Front, floor and back of a cryostat chamber's inner skin, in one piece; 400 a year. It sees −35 °C, melt water and 70% ethanol. x runs rearward from the front of the cabinet's plinth, which the chamber overhangs, y left from the plinth's centre, z up from the floor.

Flat walls close it at y ±228. Its top meets a rim on a plane through z 974 at x 0, rising 6.5° rearward; the rim's opening starts at x −179. The evaporator hangs on the back's inner face, x 395, by M4 at y −167 and 147, z 827 and 955. A microtome reaches down to z 710 from x 7 to 349.

At least 30 mm of foam must fit outside it, within x −232 to 432, above z 640 and a slope from (−6, 640) to (−232, 826).

Through the floor: 18 mm posts (101, −110), (101, 25), (321, −140), (321, 56); 12 mm drain (55, 124); pipes of 10, 6.35, 8 and 9.52 mm at (374, 168), (310, 162), (373, 194), (373, 218).

Melt water and ethanol call for stainless steel, and the foam behind supports the skin, so 1 mm of 304 is enough. It is laser-cut and folded at five bends. The side walls are then welded on, before foaming.

The floor falls 1.5° from front and back into a flat channel 30 mm wide, at z 693, on the drain's line. At the microtome's rear edge the floor has risen to about 700 mm, which still leaves nearly 10 mm beneath it.

The front drops from the rim at x −186, 7 mm ahead of the opening's edge. From z 830 it slopes back at 39.5°, parallel to the outer slope. That keeps about 31 mm of foam there, where a vertical front down to the floor would break through the slope.

The drain and pipe holes are only 0.15 mm larger than their tubes, a gap that weld or braze can close. The post holes are 18.2 mm. The top edges stop 0.5 mm below the rim's plane, so that the rim does not ride on them.

The model, in FreeCAD:

```python
"""Liner."""

import FreeCAD as App
import Part
from FreeCAD import Vector
from math import cos, radians, sin, tan

X = Vector(1, 0, 0)
Y = Vector(0, 1, 0)
Z = Vector(0, 0, 1)
BOTH = (-1, 1)

PANEL = 2
SEAM_Z = 974
SEAM_SLOPE = 6.5


def seam(x):
    return x, SEAM_Z + x * tan(radians(SEAM_SLOPE))


DECK_Z = 640
LINER_HALF = 228
SUMP_Z = 693
SUMP_HALF = 15
FALL = 1.5
LINER_BACK = 395
DRAIN = (55, 124)


def floor_z(x):
    """The floor falls to a channel across the drain."""
    return SUMP_Z + max(abs(x - DRAIN[0]) - SUMP_HALF, 0) * tan(radians(FALL))


LINER = [seam(-186), (-186, 830), *((x, floor_z(x)) for x in (-22, DRAIN[0] - SUMP_HALF, DRAIN[0] + SUMP_HALF, LINER_BACK)), seam(LINER_BACK)]
SPOUT = (374, 168)
COIL_X, COIL_Z, COIL_PITCH, COIL_ROWS = 373, 811, 32, 6
FIN_PITCH = 8
FIN_COUNT = 36
FIN_Y = -150
COIL_PLATES_Y = (FIN_Y - 3, FIN_Y + FIN_PITCH * (FIN_COUNT - 1) + 3)
COIL_MID = COIL_Z + COIL_PITCH * (COIL_ROWS - 1) / 2
COIL_SCREWS = [(LINER_BACK - 1, y + s * 14, COIL_MID + z) for y, s in zip(COIL_PLATES_Y, BOTH) for z in (-64, 64)]
LEFT_ROW = 194
PIPE, PIPE_R = 6.35, 16
SUCTION_PIPE = 9.52
RETURN_Y = LEFT_ROW - 2 * PIPE_R
INLET = (310, RETURN_Y)
ACCUMULATOR = (COIL_X, 218)
COIL_TEE = (COIL_X, LEFT_ROW)
MICROTOME = (131, -15)
BASE_Y = (-112, 58)
EAR_X = 190
POSTS = [(-30, -95), (-30, 40), *((EAR_X, y + s * 13) for y, s in zip(BASE_Y, BOTH))]


def holes(d, places, way, depth):
    return [Part.makeCylinder(d / 2, depth, Vector(*p), way) for p in places]


def folded(points, t, half):
    """Sheet bent at a radius of one thickness; the metal lies to the right of the points."""
    p = [Vector(x, -half, z) for x, z in points]
    left = [(b - a).normalize().cross(Y) for a, b in zip(p, p[1:])]
    edges = []
    ends = []
    for r, gap in ((t, 0), (2 * t, t)):
        start = p[0] - left[0] * gap
        end = p[-1] - left[-1] * gap
        ends.append((start, end))
        for corner, m, n in zip(p[1:], left, left[1:]):
            centre = corner + (m + n) * (t / (1 + m.dot(n)))
            arc = [centre - w * r for w in (m, (m + n).normalize(), n)]
            edges.append(Part.LineSegment(start, arc[0]).toShape())
            edges.append(Part.Arc(*arc).toShape())
            start = arc[2]
        edges.append(Part.LineSegment(start, end).toShape())
    for near, far in zip(*ends):
        edges.append(Part.LineSegment(near, far).toShape())
    profile = Part.Wire(Part.sortEdges(edges)[0])
    return Part.Face(profile).extrude(Y * (2 * half))


def post_places(z):
    return [(MICROTOME[0] + x, MICROTOME[1] + y, z) for x, y in POSTS]


def floor_holes(play):
    """Ways for the drains and the pipes."""
    ways = []
    for d, place in ((12, DRAIN), (10, SPOUT), (PIPE, INLET), (8, COIL_TEE), (SUCTION_PIPE, ACCUMULATOR)):
        ways += holes(d + play, [(*place, DECK_Z - PANEL)], Z, 70)
    return ways


liner = folded([(x, z - 0.5 * (k in (0, len(LINER) - 1))) for k, (x, z) in enumerate(LINER)], 1, LINER_HALF)
cutters = holes(18.2, post_places(DECK_Z), Z, 70)
cutters += holes(4.5, COIL_SCREWS, X, 3)
cutters += floor_holes(0.15)

result = liner.cut(cutters)
Part.show(result)
```
